Reaching between fibre plugs, this tube joins a cleaner's slider to its tip and lets tape pass along both sides inside. From its rear face, in mm: it slides 8 in a collar whose mouth is at 26 at rest and measures 13.2 × 10.6, narrowing inward by 0.6° a side. The slider's nose, 6.8 wide at the rear face and narrowing forward by 0.6° a side, enters 41 deep from behind; its two clips spread to 4.1 from the axis, have their catching ends at 9.5, and lie 2.1 to 3.6 below the axis. At the front face, at 86, a tip's spigot enters 16 deep, 8.4 × 5.4 at the mouth with a 0.6° taper, and two barbs reaching 4.35 from the axis catch at 67. The last 23 mm must pass through 14 × 9. Two frame stops push on the rear face with 100 N, and a sudden release pulls on the clips with 115 N. The yearly number is 100,000.

The shape is a long tube with flats, which keep it from turning in the collar. I mould it in ABS, with halves for the outside and two cores that meet at 67 mm. Their meeting forms the step that the tip's barbs catch behind.

The tail is 13 × 10.4 mm at its widest and tapers rearward as the collar does, so the play stays even along it. From 58 mm on it is 12 × 7.7 mm, inside the room between plugs.

Two side windows, 8.3 × 1.9 mm, take the clips with 0.3 mm of end play. The clips bear on about 2.1 mm² in all, so 115 N gives 55 MPa at the window edges. That is more than ABS bears in plain tension, and a release test must settle it.

The gate is on the tail's end, off the sliding faces. A fine step, 0.2 mm deep, runs along one flat.

The model, in FreeCAD:

```python
"""Nozzle. x runs forward along the axis, and the rear face lies at x = 100."""

from math import radians, tan
import FreeCAD as App
import Part
from FreeCAD import Vector

HALF = 8.5
DRAFT = 0.6
PLAY = 0.1
PAST = 15  # the open rooms of hollow pieces run so far past their mouths
STROKE = 8
COLLAR_END = 126
BORE_START = 91.3
TONGUE_L = 0.8
CASE_END = BORE_START - PLAY
NOZZLE_START, TAIL_END = CASE_END + TONGUE_L + STROKE, COLLAR_END + STROKE
NOZZLE_STEP, NOZZLE_SLIM, NOZZLE_END = 144, 158, 186
NOZZLE_R, NOZZLE_END_R, NOZZLE_FLAT, NOZZLE_END_FLAT = 6.5, 6, 5.2, 3.85
LINE_IN, LINE_DEPTH = 0.5, 0.2
MOUTH_R = 4.2
MOUTH_FLAT = 2.7
BORE_R = 4.4
BORE_FLAT = 3.5
TIP_SNAP = 167
CLIP_X = 109.5
CLIP_L = 8
CLIP_H = 1.5
CLIP_GAP = 0.3
DECK = -2.1

ORIGIN = Vector(0, 0, 0)
X_AXIS = Vector(1, 0, 0)
Y_AXIS = Vector(0, 1, 0)


def rise(run):
    return run * tan(radians(DRAFT))


def block(x0, x1, y0, y1, z0, z1):
    """A block that stands on z0."""
    return Part.makeBox(x1 - x0, y1 - y0, z1 - z0, Vector(x0, y0, z0))


def polygon_face(points, z=0):
    corners = [Vector(x, y, z) for x, y in points]
    return Part.Face(Part.makePolygon(corners + corners[:1]))


def barrel(profile, plan):
    """A round bar along x with two flats: profile lists (x, radius), plan lists (x, half-width)."""
    bar = polygon_face([(profile[0][0], 0), (profile[-1][0], 0), *profile[::-1]])
    bar = bar.revolve(ORIGIN, X_AXIS, 360)
    flats = polygon_face([(x, -y) for x, y in plan] + plan[::-1], -HALF - 1)
    flats = flats.extrude(Vector(0, 0, 2 * (HALF + 1)))
    return bar.common(flats)


def nozzle_bore():
    """From the rear, as far as the step on which the tip snaps."""
    ends = (NOZZLE_START - PAST, TIP_SNAP)
    wide = [(x, BORE_FLAT + rise(NOZZLE_START - x)) for x in (ends[0], NOZZLE_STEP)]
    slim = [(x, MOUTH_FLAT + rise(TIP_SNAP - x)) for x in (NOZZLE_STEP + 4, ends[1])]
    return barrel([(x, BORE_R + rise(TIP_SNAP - x)) for x in ends], wide + slim)


def tip_seat(x0, x1):
    """The taper in the nozzle's mouth."""
    return barrel(*[[(x, size + rise(x - NOZZLE_END)) for x in (x0, x1)] for size in (MOUTH_R, MOUTH_FLAT)])


def nozzle_half(stout, slim, z=0):
    """The tail tapers as the collar's bore does."""
    tail = stout - rise(TAIL_END - NOZZLE_START)
    points = [
        Vector(NOZZLE_SLIM, slim, z),
        Vector(NOZZLE_END, slim, z),
        Vector(NOZZLE_END, 0, z),
        Vector(NOZZLE_START, 0, z),
        Vector(NOZZLE_START, tail, z),
        Vector(TAIL_END, stout, z),
        Vector(NOZZLE_STEP, stout, z),
    ]
    step = Part.BezierCurve()
    step.setPoles([points[-1], Vector(NOZZLE_STEP + 2, stout, z), Vector(NOZZLE_STEP + 1, slim, z), points[0]])
    return Part.Face(Part.Wire([*Part.makePolygon(points).Edges, step.toShape()]))


def nozzle_slab(stout, slim):
    return nozzle_half(stout, slim, -HALF).extrude(Vector(0, 0, 2 * HALF))


def nozzle_line():
    """A fine step along both edges of the flat on the -y side."""
    inner = nozzle_slab(NOZZLE_FLAT - LINE_IN, NOZZLE_END_FLAT - LINE_IN)
    core = nozzle_half(NOZZLE_R - LINE_DEPTH, NOZZLE_END_R - LINE_DEPTH).revolve(ORIGIN, X_AXIS, 360)
    line = block(NOZZLE_START, NOZZLE_END, 0, HALF, -HALF, HALF).cut(inner).cut(core)
    return line.mirror(ORIGIN, Y_AXIS)


flats = nozzle_slab(NOZZLE_FLAT, NOZZLE_END_FLAT)
flats = flats.fuse(flats.mirror(ORIGIN, Y_AXIS)).removeSplitter()
windows = block(CLIP_X - CLIP_GAP, CLIP_X + CLIP_L, -HALF, HALF, DECK - CLIP_H - 0.2, DECK + 0.2)

body = nozzle_half(NOZZLE_R, NOZZLE_END_R).revolve(ORIGIN, X_AXIS, 360)
body = body.common(flats).removeSplitter()
body = body.makeFillet(0.9, [e for e in body.Edges if e.BoundBox.XLength > 1])

result = (
    body.cut(nozzle_bore())
    .cut(tip_seat(TIP_SNAP, NOZZLE_END + 1))
    .cut(windows)
    .cut(nozzle_line())
    .removeSplitter()
)
Part.show(result)
```
